Job: turn the rotation of a small shaft into a 4 mm stroke that wags an ornamental bird's tail through a rod.

Heights are from the outer face of the shaft's bearing, which must not be rubbed. The frame round the bearing stands 0.1 higher and must not be rubbed either.
- The shaft is 3 mm in diameter and ends at 3.7. A flat, 1.1 mm from its axis, runs from 0.6 to the end.
- The rod turns on a pin with a 5.5 mm flange that must seat at 8.6. Below the flange is a 4.02 mm brass spigot, 3.8 long and tapped M2.5 for the pin's screw, to be pressed in.
- A trim wheel of 9 mm diameter turns 10.5 mm from the shaft's axis, at heights 3.6 to 5.6.
- Up to 290 rpm; 18 N on the rod, 1.6 mm above the flange's seat, when the tail is held.
- Must come off for repair. In view, indoors. 1,000 a year.

A stroke of 4 mm means a throw of 2 mm, less than the radii of shaft and pin together. The two can't pass side by side, so I stack them: the shaft ends in a blind bore from below, and the pin's seat starts above it with 0.9 mm of metal between.

The body is a disc 10.8 mm across and 4.2 mm thick, starting 0.4 mm off the bearing and 0.3 mm off the frame. The size is limited by the trim wheel: 10.5 - 4.5 - 5.4 leaves 0.6 mm. The shaft bottoms in a 3.02 mm bore, 3.3 deep, which sets the height. An M2 set screw on the flat drives the crank and lets it come off.

A round boss of 5.5 mm matches the pin's flange and rises to its seat at 8.6. The hole in it is reamed to 4.01 mm, so the wall is 0.75 mm. With 18 N on the rod, the boss sees about 9 MPa at its root.

The press asks far more of it. In a 4.0 mm hole, an interference of 0.02 mm would give a pressure of about 70 MPa and a hoop stress of 230 MPa at the hole, 270 MPa combined, and 6061-T6 may yield at 240. At 4.01 mm the interference is 0.01 mm, which halves the stress to about 135 MPa. The pin goes in with retaining compound, so that its screw can't turn it.

It is milled from 6061 on both sides and anodised grey, with the seats masked. Four small holes are trim.

CAD program (FreeCAD, mm):

```python
"""Tail crank.

z = 0 is the underside of the disc, 0.4 mm above the bearing's outer face; z points away from the bearing.
CRANK_Y, CRANK_GAP_Y and BODY_SET_Y count from a plane 4.9 mm below that face.
"""

import math
import FreeCAD as App
import Part
from FreeCAD import Vector

NEAR, FAR = -1, 1
SIDES = (NEAR, FAR)
M2 = 2.0
BUSH_SEAT = 4.01  # reamed; at 4.0 the pin's 4.02 spigot could make the boss yield
BUSH_D = 5.5
SHAFT_BORE = 3.02
CRANK_Y = 13.5
TRIM_HOLE = 1.2
CRANK_GAP_Y = 5.3
BODY_SET_Y = 7.05
TAIL_THROW = 2
TAIL_CRANK_D = 10.8
TAIL_CRANK_T = 4.2
TAIL_BORE_DEPTH = 3.3


def polar(length, angle):
    return Vector(length * math.cos(math.radians(angle)), length * math.sin(math.radians(angle)), 0)


def drilled(at, into, d, depth):
    return Part.makeCylinder(d / 2, depth, at, into)


TAIL_CRANK_HOLES = [polar(4, s * angle) for angle in (80, 130) for s in SIDES]

top = CRANK_Y - CRANK_GAP_Y
disc = Part.makeCylinder(TAIL_CRANK_D / 2, TAIL_CRANK_T)
boss = Part.makeCylinder(BUSH_D / 2, top, Vector(TAIL_THROW, 0, 0))
crank = disc.fuse(boss).removeSplitter()

holes = [drilled(p, Vector(0, 0, 1), TRIM_HOLE, TAIL_CRANK_T) for p in TAIL_CRANK_HOLES]
holes.append(drilled(Vector(0, 0, 0), Vector(0, 0, 1), SHAFT_BORE, TAIL_BORE_DEPTH))
holes.append(drilled(Vector(TAIL_THROW, 0, top), Vector(0, 0, -1), BUSH_SEAT, top - TAIL_CRANK_T))
holes.append(drilled(Vector(0, 0, BODY_SET_Y - CRANK_GAP_Y), Vector(-1, 0, 0), M2, TAIL_CRANK_D))
for hole in holes:
    crank = crank.cut(hole)

result = crank.removeSplitter()
Part.show(result)
```
